- Once a turn, it slides a standing 5 g shuttle forward by its cork, into a pair of spinning wheels.
- Datum: its own axis, which lies across the machine, 6.4 mm below the floor on which the cork stands; the finger's middle plane is at 0 along that axis.
- A 26 mm cork waits with its centre 16 mm ahead of the axis. The wheels first touch it at 46 mm.
- It must touch only the cork's rounded lower end, not the feathers above, and pass through a floor slot 6.6 mm wide.
- Bearings: two plain ABS lugs, 3.2 mm thick, centred 8 and 32 mm to one side, with bores of 8.25 and 7.25 mm.
- Drive: a 4 mm hexagon steel shaft from that same side, ending 27.5 mm from the plane. It also carries an 18-tooth mitre gear. To time the finger with that gear, one corner of the hexagon stands half a tooth, 10°, clockwise from the line to the finger's tip, seen from the side away from the shaft.
- 16 rpm; up to 0.5 N m in a jam.
- Annual quantity: 30,000.

Finger, journals and drive seat can be one moulding if the material slides well in ABS bores, so it is acetal.

The finger reaches 39.5 mm. Where it meets the cork's ball it puts a 26 mm cork's centre √((39.5 + 13)² − (6.4 + 13)²) = 48.8 mm ahead, 3 mm past first touch. With the smallest corks, of 25 mm, that margin falls to 1 mm, less the play in the bearings, which needs a test. The finger is swept back in a 22 mm arc, so its flank meets the ball low down.

It is 5 mm thick, which leaves 0.8 mm on each side in the slot, and 5 mm deep. In a jam the tip sees 0.5 / 0.0395 = 12.7 N, so the root carries 12.7 × 34 / 20.4 = 21 MPa. Grooves on both faces leave a 2 mm web and keep the section from sinking.

The sleeve steps from 8 to 7 mm, so it enters both lugs from one side. A shoulder stops it 0.25 mm from the first. The hexagon grips the shaft over 7 mm, and the rest of the bore is cored out.

The part in CadQuery (millimetres):

```python
"""Pusher. A swept-back finger, with its tip along +x, on a sleeve that is its two journals. Its flank meets the cork at the ball, below the feathers, and slides it into the nip."""

import math
import cadquery as cq

THIN = 2.0
PLAY = 0.25  # running fit between mouldings
HEX_TIGHT = 0.09
FLIPPER_X = 50
HEX = 4
JOURNAL = 7
HUB_D = 8
MITRE_TEETH = 18
MITRE_LONG = 17.5
PUSHER_R = 39.5
PUSHER_THICK = 5
PUSHER_GROOVE = 1.6
PUSHER_CURVE = 22
PUSHER_LUGS = {-8: HUB_D, -32: JOURNAL}
SLEEVE_END = -34.5
LUG_THICK = 3.2
PUSHER_SHAFT = (-FLIPPER_X - MITRE_LONG, SLEEVE_END + 7)


def sin(angle):
    return math.sin(math.radians(angle))


def cos(angle):
    return math.cos(math.radians(angle))


def tan(angle):
    return math.tan(math.radians(angle))


def polar(start, reach, angle):
    return start[0] + reach * cos(angle), start[1] + reach * sin(angle)


MITRE_PITCH = 360 / MITRE_TEETH


def post(d, z0, z1, draft):
    """A round core pin of diameter d at z0, which narrows toward z1; a negative draft widens it."""
    return cq.Workplane(obj=cq.Solid.makeCone(d / 2, d / 2 - (z1 - z0) * tan(draft), z1 - z0, cq.Vector(0, 0, z0)))


def arc_slot(z, width):
    """The outline, at height z, of a round-ended slot along the finger's curved spine."""
    chord = PUSHER_R - PUSHER_THICK / 2
    sweep = math.degrees(math.asin(chord / 2 / PUSHER_CURVE))
    centre = (chord / 2, -PUSHER_CURVE * cos(sweep))
    outer, inner = PUSHER_CURVE + width / 2, PUSHER_CURVE - width / 2
    return (
        cq.Workplane("XY", origin=(0, 0, z))
        .moveTo(*polar(centre, outer, 90 + sweep))
        .threePointArc(polar(centre, outer, 90), polar(centre, outer, 90 - sweep))
        .threePointArc(polar((chord, 0), width / 2, -sweep), polar(centre, inner, 90 - sweep))
        .threePointArc(polar(centre, inner, 90), polar(centre, inner, 90 + sweep))
        .threePointArc(polar((0, 0), width / 2, 180 + sweep), polar(centre, outer, 90 + sweep))
        .close()
    )


half, (near, far), collar = PUSHER_THICK / 2, PUSHER_LUGS, HUB_D / 2 + 1.3
shoulder = near + LUG_THICK / 2 + PLAY
sleeve = [(collar, 0), (collar - 0.1, shoulder), (HUB_D / 2, shoulder), (HUB_D / 2 - 0.04, near - THIN), (JOURNAL / 2, far + THIN), (JOURNAL / 2 - 0.04, SLEEVE_END + 0.4), (JOURNAL / 2 - 0.4, SLEEVE_END)]

pusher = arc_slot(0, PUSHER_THICK).extrude(half, both=True)
for z in (half, -THIN / 2):
    pusher = pusher.cut(arc_slot(z, PUSHER_GROOVE).extrude(THIN / 2 - half))

pusher = pusher.union(
    cq.Workplane("XZ")
    .polyline([(0, half), (collar, half), *sleeve, (0, SLEEVE_END)])
    .close()
    .revolve(360, (0, 0), (0, 1))
)

# The seat of a hexagon shaft, with a lead-in at its mouth
across = (HEX - HEX_TIGHT) / cos(30)
seat = (
    cq.Workplane("XY", origin=(0, 0, SLEEVE_END))
    .polygon(6, across)
    .extrude(PUSHER_SHAFT[1] - SLEEVE_END)
    .rotate((0, 0, 0), (0, 0, 1), -MITRE_PITCH / 2)
)
pusher = (
    pusher.cut(seat)
    .cut(post(across + 0.4, SLEEVE_END, SLEEVE_END + 0.7, 45))
    .cut(post(HEX - 1, PUSHER_SHAFT[1], half, -1.5))
)

result = pusher
```
